Two sliding supports on a long ball screw must stay 1,464 mm apart, face to face, so that when one is pushed the other is drawn after it. The link between them only ever pulls, with 16 N at most. Each support has a socket 6.5 mm in diameter and 18 mm deep, and an M3 screw comes through its end wall and 6 mm into the socket. The sockets' axis is 5 mm above a beam; a nut's flange passes 11 mm above that beam. Under the link an open slot, 8.2 mm wide and 9 mm deep, runs the whole way. 240 links are needed a year.

As the link never pushes, it cannot buckle, and a thin rod will do. I use 6 mm round bar of 6061-T6, sawn to 1,464 + 2 x 18 = 1,500 mm. It fits the sockets with 0.5 mm of play and passes 3 mm under the flange.

Its own weight is the main load. Over 1,464 mm it sags 2 mm if the sockets hold its ends stiffly and 10 mm if they let them tilt. Its underside is 11 mm above the slot's floor, so it hangs into the slot without rubbing on the bottom.

Each end is drilled and tapped M3, 8 mm deep, for the 6 mm of screw. Round the thread about 21 mm² of metal remain, and 16 N stresses that by less than 1 MPa.

The part in build123d (millimetres):

```python
"""Tie rod. The support that the nut pushes draws the other after it."""

from build123d import *

CORE = 6.8
PITCH = {3: 0.5, 4: 0.7, 5: 0.8, 6: 1, 8: 1.25}
TAP_DRILL, RUN_OUT = {3: 2.5, 4: 3.3, 5: 4.2, 6: 5, 8: CORE}, 2  # the drill goes so many pitches deeper than the tap
TIE_D = 6
TIE_L = 1500
TIE_THREAD = 8
LOW = (Align.CENTER, Align.CENTER, Align.MIN)
UP = (0, 0, 1)
DOWN = (0, 0, -1)


def frame(origin, z=(0, 0, 1), x=None):
    """A place with its z, and if it matters its x, along the given directions."""
    return Plane(origin, x_dir=x or ((0, 1, 0) if abs(Vector(z).X) > 0.9 else (1, 0, 0)), z_dir=z).location


def blind_thread(m, depth):
    Hole(m / 2, depth)
    Hole(TAP_DRILL[m] / 2, depth + RUN_OUT * PITCH[m])


with BuildPart() as rod:
    Cylinder(TIE_D / 2, TIE_L, align=LOW)
    with Locations(frame((0, 0, 0), DOWN), frame((0, 0, TIE_L), UP)):
        blind_thread(3, TIE_THREAD)

result = rod.part
```
